A small centrifugal fan draws air down out of a removable dust bin in a robot vacuum cleaner. This part closes the fan's housing; 30,000 a year. Datum: the fan's axis and the housing's top rim, z up, rear toward +y, in mm.

- Housing: a spiral, of 29.5 radius growing to 35, and a duct 44 wide that ends at y 68. The duct's +x side slants in from (34, 11.9) to (22, 62). The walls stand outside this outline: their outer faces are 1.5 from it at the rim and 1.7 at the foot.
- Impeller: 52 across, reaching z -0.7, 10,000 rpm.
- The bin's underside is at z 3.7, with a 26 opening on the axis. A ring of 2 mm foam, 27 to 37 across, must be squeezed to 1.4 between them.
- Between this part and the bin lies the floor of the bin's well, from z 1.8 to 3.4, with a 42 opening on the axis.
- Fixing points: (-36, -13), (38, -13), (±29.5, 55). There the housing has ears 1.5 thick with their tops at z -9, on chassis posts. The screws are 2.6 x 10 and hold housing and cover together.
- With the bin out, no finger may reach the impeller.
- Flow 2.2 l/s, through no less than 340 mm².

The screws have to reach ears 9 mm below the rim. Rather than use long screws, I let the cover reach down: four hollow posts stand on the ears and take the screw heads at their bottoms. They clamp the housing to the chassis in the same stroke.

The post at (29.5, 55) sets their size, as it stands beside the duct's slanting wall. Its centre is 5.66 mm from the wall's inner line. A post 8.2 across would run into the wall by 0.14 mm: its radius of 4.1 and the wall's 1.7 need 5.8. So I make all four 7.4 across. That leaves a gap of 0.26 mm, and a wall of 1 mm round the screw head.

The rest is a flat ABS plate, 1.5 mm thick, which follows the spiral and the duct. It clears the impeller by 0.7 mm.

Around the inlet a raised ring ends at z 2.3. That leaves 1.4 mm under the bin, as the foam needs.

The inlet itself is a grille: two rings of openings, less than 5 mm wide, crossed by eight spokes of 1.2 mm. A finger can't pass. The open area is 452 mm² less about 90 mm² for the spokes, so some 360 mm² remain.

Everything draws straight up and down, and the part needs no slides.

The part in CadQuery (millimetres):

```python
"""Fan cover. The origin is on the fan's axis, at the ground under the robot: the housing's top rim, z 0 in the brief, is at z 37 here."""

from math import cos, radians, sin, tan
import cadquery as cq

ORIGIN = [(0, 0)]


def pair(*spots):
    """Each place, and its twin on the other side."""
    return [(side * x, y) for x, y in spots for side in (1, -1)]


DRAFT = 1
FINE_DRAFT = 0.6
LEAD = 0.3
THIN = 1.6
BIG_CLEAR = 2.9
BODY_R = 130
SKIRT = 3
FOAM_FITTED = 1.4
BIN_WALL = 1.5
BIN_SHELF = 40.7
FAN = (0, 58)
FAN_FLOOR = 28
FAN_TOP = 37
INLET_D = 26
IMPELLER_R = 26
GRILLE_SPOKES = 8
GASKET_SEAT = BIN_SHELF - FOAM_FITTED
FAN_SCREWS = [(-36, -13), (38, -13), *pair((29.5, 55))]
DUCT_X = 22
DUCT_BEND = 62
DUCT_END_R = BODY_R - SKIRT - 0.9


def turned(profile, at=ORIGIN):
    """Revolves (r, z) corners about an upright axis at each place."""
    one = cq.Workplane("XZ").polyline(profile).close().revolve(360, (0, 0), (0, 1)).val()
    return cq.Workplane("XY").pushPoints(at).eachpoint(lambda place: one.moved(place))


def lean(length, draft=DRAFT):
    return abs(length) * tan(radians(draft))


def boss(at, d, root, tip, draft=FINE_DRAFT, lead=0):
    """A round post, or a drafted pocket, d across at its tip."""
    way = 1 if tip > root else -1
    end = [(d / 2, tip - way * lead), (d / 2 - lead, tip)] if lead else [(d / 2, tip)]
    return turned([(0, root), (d / 2 + lean(tip - root, draft), root), *end, (0, tip)], at)


def hole(at, d, mouth, end, lead=LEAD):
    """A cored hole with a lead-in at its mouth."""
    way = 1 if end > mouth else -1
    near = [(d / 2 + lead, mouth), (d / 2, mouth + way * lead)]
    return turned([(0, mouth), *near, (d / 2, end), (0, end)], at)


def scroll(grow, low, height):
    """The fan's spiral, of two arcs, and its duct to the rear."""

    def near(angle):
        r = IMPELLER_R + 3.5 + grow
        return r * cos(radians(angle)), -1.5 + r * sin(radians(angle))

    def far(angle):
        r = IMPELLER_R + 9 + grow
        return r * cos(radians(angle)), 4 + r * sin(radians(angle))

    spiral = (
        cq.Workplane("XY", origin=(0, 0, low))
        .moveTo(*near(80))
        .threePointArc(near(175), near(270))
        .threePointArc(far(321.5), far(373))
        .close()
        .extrude(height)
    )
    turn = (IMPELLER_R + 8.9) * cos(radians(13)), 4 + (IMPELLER_R + 8.9) * sin(radians(13))
    end = BODY_R - FAN[1]
    duct = (
        cq.Workplane("XY", origin=(0, 0, low))
        .polyline([(30, 6), turn, (DUCT_X, DUCT_BEND), (DUCT_X, end), (-DUCT_X, end), (-DUCT_X, 47), (6, 26)])
        .close()
        .offset2D(grow, "intersection")
        .extrude(height)
    )
    return spiral.union(duct)


def skirt_end(low, high):
    """Trims the plate's rear end, over the duct's mouth, to an arc just inside the robot's round outer wall."""
    return boss([(-FAN[0], -FAN[1])], 2 * DUCT_END_R - 0.4, low, high, DRAFT)


top = FAN_TOP + BIN_WALL
ears = (
    cq.Workplane("XY", origin=(0, 0, FAN_TOP))
    .pushPoints([(x - 4 * x / abs(x), y) for x, y in FAN_SCREWS])
    .slot2D(8 + 9, 9)
    .extrude(BIN_WALL)
)
gasket_rim = turned([
    (INLET_D / 2 + 0.2, top),
    (INLET_D / 2 + 6.2, top),
    (INLET_D / 2 + 6.1, GASKET_SEAT),
    (INLET_D / 2 + 0.3, GASKET_SEAT),
])
grille = (
    cq.Sketch()
    .circle(INLET_D / 2)
    .circle(8.4, mode="s")
    .circle(7.2)
    .circle(2.5, mode="s")
    .parray(INLET_D / 4 + 0.5, 0, 360, GRILLE_SPOKES)
    .rect(INLET_D / 2 + 1, 1.2, angle=12, mode="s")
)
openings = cq.Workplane("XY", origin=(0, 0, FAN_TOP)).placeSketch(grille).extrude(BIN_WALL)

cover = (
    scroll(THIN, FAN_TOP, BIN_WALL)
    .union(ears)
    .intersect(skirt_end(FAN_TOP, top))
    .union(gasket_rim)
    .union(boss(FAN_SCREWS, 7.4, FAN_TOP, FAN_FLOOR, lead=LEAD))  # slim enough to pass the duct's slanting wall
    .cut(boss(FAN_SCREWS, 5.4, top, FAN_FLOOR + THIN))
    .cut(hole(FAN_SCREWS, BIG_CLEAR, FAN_FLOOR + THIN, FAN_FLOOR))
    .cut(openings)
)

result = cover
```
